We need the magnetic core of a servo rotor that turns at up to 4500 rpm and passes 7.9 N m to its shaft, 6,000 a year. It takes up 21 mm of a ground shaft seat of 26.02 mm, with a key 8 mm wide that stands 3 mm above the seat. Ten arc magnets, 3.2 mm thick and 21 mm long, are bonded round it with 2 mm between neighbours and covered by a 0.3 mm wrap; the stator's bore is 67.2 mm and the air gap 0.5 mm. The finished rotor must be balanced to G2.5 without cutting the magnets.

Working inward from the stator, 67.2 less two gaps, two wraps and two magnets leaves a core of 59.2 mm. It carries flux and torque and has the same outline all along, which suits pressing and sintering. Ribs, keyway and grooves come from the tool; only the bore is finished.

Ten ribs, 1.7 mm wide and 0.8 mm high, space the magnets and leave 0.3 mm for glue in each 2 mm gap. A groove in each end face, 1.5 mm deep between radii 19.5 and 24, takes balancing resin, so no metal has to be drilled away.

The 26 mm bore gives a light press of 0.02 mm, since sintered steel splits easily. The key takes the torque: 7.9 / 0.013 = 608 N. The keyway is 3.3 mm deep, clear of the key's top, and its corners are rounded 0.25 mm. Chamfers of 0.5 mm lead the core onto the shaft.

The part in build123d (millimetres):

```python
"""Rotor core."""

from build123d import *

LEAD_IN = 0.5
STACK_L = 21
CORE_SEAT_D = 26
CORE_KEY = (8, 7, 20, 4, 3.3)
KEY_PLAY = 0.04
KEYWAY_FILLET = 0.25
POLES = 10
CORE_D = 59.2
POLE_RIB_W = 1.7
POLE_RIB_H = 0.8
BALANCE_GROOVE = (19.5, 24)
BALANCE_DEPTH = 1.5


def half_section(*points):
    """Half of a turned section, from (radius, z) points; a third number rounds that corner."""
    with BuildSketch(Plane.XZ) as section:
        Polygon(*[p[:2] for p in points], align=None)
        for r, z, radius in [p for p in points if len(p) == 3]:
            fillet(section.vertices().sort_by_distance((r, z, 0))[0], radius)
    return section.sketch


def keyed_bore(d, key, stock=0):
    with BuildSketch() as bore:
        Circle(d / 2 - stock)
        Rectangle(key[0] + KEY_PLAY, d / 2 + key[4], align=(Align.CENTER, Align.MIN))
        fillet(bore.vertices().group_by(Axis.Y)[-1], KEYWAY_FILLET)
    return bore.sketch


def bore_lead_ins(d, length):
    """The two chamfers at the mouths of a bore."""
    r = d / 2
    return half_section((0, 0), (r + LEAD_IN, 0), (r - LEAD_IN, 2 * LEAD_IN), (r - LEAD_IN, length - 2 * LEAD_IN), (r + LEAD_IN, length), (0, length))


def core_outline():
    with BuildSketch() as outline:
        Circle(CORE_D / 2)
        with PolarLocations(CORE_D / 2, POLES, 180 / POLES):
            Rectangle(2 * POLE_RIB_H, POLE_RIB_W)
    return outline.sketch


def balance_groove(angle=360):
    """The groove for balancing putty in a face at z = 0, or the putty in a part of it"""
    (inner, outer), draft = BALANCE_GROOVE, 0.25
    with BuildPart() as groove:
        revolve(half_section((inner, 0), (inner + draft, -BALANCE_DEPTH), (outer - draft, -BALANCE_DEPTH), (outer, 0)), Axis.Z, angle)
    return groove.part


CORE_FACES = (Rot(0, 180, 0), Pos(0, 0, STACK_L))

with BuildPart() as core:
    extrude(core_outline(), STACK_L)
    with Locations(*CORE_FACES):
        add(balance_groove(), mode=Mode.SUBTRACT)
    extrude(keyed_bore(CORE_SEAT_D, CORE_KEY), STACK_L, mode=Mode.SUBTRACT)
    revolve(bore_lead_ins(CORE_SEAT_D, STACK_L), Axis.Z, mode=Mode.SUBTRACT)

result = core.part
```
